Design the piece that holds the rear pivot of a walking robot's left hip roll joint. Heights count rearwards from the hip bracket's flat back face; angles run from outward (0°) through up (90°), about the roll axis.

- Bracket: M3 threads on a 46 mm radius at 116.5°, 200° and 230.5°; 2.5 mm dowel holes on the same radius at 107.5° and 239.5°.
- Pivot: M12 x 1 on the roll axis, threaded end 6.5 mm long, of which 1.6 mm is relief, shoulder at height 16.5 mm. It carries a bearing centred at 22 mm.
- Drive unit in the bracket: its rear cover lies at -5.5 mm. Cables cross it from the inner side (180°) and need room up to 8 mm. They must be shielded from the thigh.
- Thigh: its rear ear swings past at 18 mm, and its rim at a radius of 53 mm.
- Load: 0.9 kN across the pivot, in any direction.
- Indoors; 50 a year.

The pivot has to stand on the roll axis, over cables that must stay free. That suggests a raised plate on feet.

I mill it from 7075-T6. Three arms, 16 mm wide and 7 mm thick, meet in a hub of 13 mm radius that holds the pivot's thread. Their feet are 9.5 mm high, so the underside clears the cables by 1.5 mm. The top lies at 16.5 mm, where the pivot's shoulder seats, and 1.5 mm short of the swinging ear.

Between the arms on the inner side a 2 mm web stays as a roof, since the cables come in there. The outer side is left open. The rim ends at a radius of 50.2 mm, inside the thigh's sweep.

One M3 screw holds each foot, its head sunk below the top so that the ear can pass. Two dowels, pressed into the upper and lower feet, put the pivot on the axis; screws in clearance holes couldn't do that.

The model, in OpenSCAD:

```openscad
/*
Left fork bridge. The sizes and functions for the ankle, the cranks and the rods belong to other pieces.

It stands on three feet over the roll unit's plugs, and its roof guards both harnesses. Two dowels hold its pivot on the roll axis.
y runs rearwards along that axis, and the bracket's back face lies at y = 28.5; x points outward and z up.
*/

$fn = 192;

HIP_ROLL_FACE = 38;
PIN_PRESS = 0.02;
CLEARANCE = 3.4;  // for the M3 screws
COUNTERBORE = 6;
DOWEL_D = 2.5;
DOWEL_L = 6;
MOUNT_FACE = 9.5;
HIP_HALF = HIP_ROLL_FACE - MOUNT_FACE;

// carries the fork's rear bearing, and roofs the harness
BRIDGE_T = 7;
BRIDGE_R = 46;
BRIDGE_HUB_R = 13;
BRIDGE_ANGLES = [112, 200, 235];
BRIDGE_ARM_W = 16;
BRIDGE_SPREAD = 4.5;  // a screw and a dowel stand so many degrees to each side of an outer arm's middle
BRIDGE_FOOT = 9.5;    // the room under it
BRIDGE_FOOT_R = 39;   // where its feet begin
BRIDGE_WEB = 2;       // its roof
BRIDGE_GRIP = 10.5;   // what its screws hold
BRIDGE_TOP = HIP_HALF + BRIDGE_FOOT + BRIDGE_T;
PIVOT_THREAD = 12;

HUB_FILLET = 6;
POCKET_R = 5.5;
rim = BRIDGE_R + 4.2;
height = BRIDGE_TOP - HIP_HALF;
eps = 0.01;

screw_angles = [BRIDGE_ANGLES[0] + BRIDGE_SPREAD, BRIDGE_ANGLES[1], BRIDGE_ANGLES[2] - BRIDGE_SPREAD];
dowel_angles = [BRIDGE_ANGLES[0] - BRIDGE_SPREAD, BRIDGE_ANGLES[2] + BRIDGE_SPREAD];

// Sketches in x and z; extrudes toward -y, from the top face.
module front(y = 0) {
    translate([0, y, 0]) rotate([90, 0, 0]) children();
}

module sector() {
    polygon(concat([[0, 0]], [for (a = BRIDGE_ANGLES) 2 * BRIDGE_R * [cos(a), sin(a)]]));
}

module arms() {
    for (a = BRIDGE_ANGLES)
        rotate(a) translate([0, -BRIDGE_ARM_W / 2]) square([3 * BRIDGE_R, BRIDGE_ARM_W]);
}

module plan() {
    intersection() {
        offset(r = -HUB_FILLET) offset(delta = HUB_FILLET) union() {
            circle(BRIDGE_HUB_R);
            sector();
            arms();
        }
        circle(rim);
    }
}

// Open at the rim; a cutter rounds its inner corners.
module pocket() {
    offset(r = POCKET_R) offset(delta = -POCKET_R) difference() {
        sector();
        arms();
        circle(BRIDGE_HUB_R);
    }
}

module feet() {
    difference() {
        intersection() {
            arms();
            circle(rim);
        }
        circle(BRIDGE_FOOT_R);
    }
}

module bridge_screw() {
    translate([0, 0, -eps]) cylinder(d = COUNTERBORE, h = height - BRIDGE_GRIP + eps);
    translate([0, 0, -eps]) cylinder(d = CLEARANCE, h = height + 2 * eps);
}

module dowel_seat() {
    translate([0, 0, height - DOWEL_L / 2]) cylinder(d = DOWEL_D - PIN_PRESS, h = DOWEL_L / 2 + eps);
}

module left_fork_bridge() {
    front(BRIDGE_TOP) difference() {
        union() {
            difference() {
                linear_extrude(BRIDGE_T) plan();
                translate([0, 0, BRIDGE_WEB]) linear_extrude(BRIDGE_T) pocket();
            }
            translate([0, 0, BRIDGE_T - eps]) linear_extrude(BRIDGE_FOOT + eps) feet();
        }
        for (a = screw_angles) rotate(a) translate([BRIDGE_R, 0, 0]) bridge_screw();
        for (a = dowel_angles) rotate(a) translate([BRIDGE_R, 0, 0]) dowel_seat();
        translate([0, 0, -eps]) cylinder(d = PIVOT_THREAD, h = BRIDGE_T + 2 * eps);
    }
}

left_fork_bridge();
```
